At the bottom of a needle valve's stuffing box we need a part with two jobs: it supports the soft packing above it, and it stops the stem when the valve is fully open.

Measure from the box's floor. The box is 11 mm in bore. In its floor is an M8 x 1 hole, from which the stem rises. The stem's shank is 5.97 mm and passes through your part, turning and sliding by 3 mm. Below the shank the stem has an M8 threaded length, whose flat shoulder comes up level with the floor at full opening and must go no further. With 1 N m on the stem, the shoulder pushes with about 600 N. The PTFE packing lies directly on top and must not creep past. You have up to 2.5 mm of height. The gas is argon or nitrogen, from vacuum to 1.5 bar. 300 a year.

A plain washer does both jobs, turned from 316 bar, reamed and parted.

The bore is 6.1 mm. That lets the 5.97 mm shank turn freely, leaves the PTFE only 0.07 mm all round to creep into, and still catches the 8 mm shoulder. The shoulder bears on a ring from 6.1 to 8 mm, about 21 mm², so 600 N makes 29 MPa, which is light for 316.

The outside is 10.9 mm for the 11 mm box. The lower outer edge has a 0.3 mm chamfer, so that the washer sits flat even if the box's corner is not quite sharp. At 1.5 mm thick it stays flat, since the packing backs its whole upper face. That backing is soft, so the stop will feel slightly springy.

The model, in OpenSCAD:

```openscad
// Packing washer.

$fn = 96;

EDGE = 0.3;  // broken edges
PLAY = 0.1;  // free sliding fit
BOX_D = 11;
WASHER_L = 1.5;
STEM_D = 6;

eps = 0.01;

// A ring with its lower outer rim chamfered by edge.
module ring(d, hole, length, edge) {
    difference() {
        union() {
            cylinder(h = edge, r1 = d / 2 - edge, r2 = d / 2);
            translate([0, 0, edge])
                cylinder(h = length - edge, d = d);
        }
        translate([0, 0, -eps])
            cylinder(h = length + 2 * eps, d = hole);
    }
}

ring(BOX_D - PLAY, STEM_D + PLAY, WASHER_L, EDGE);
```
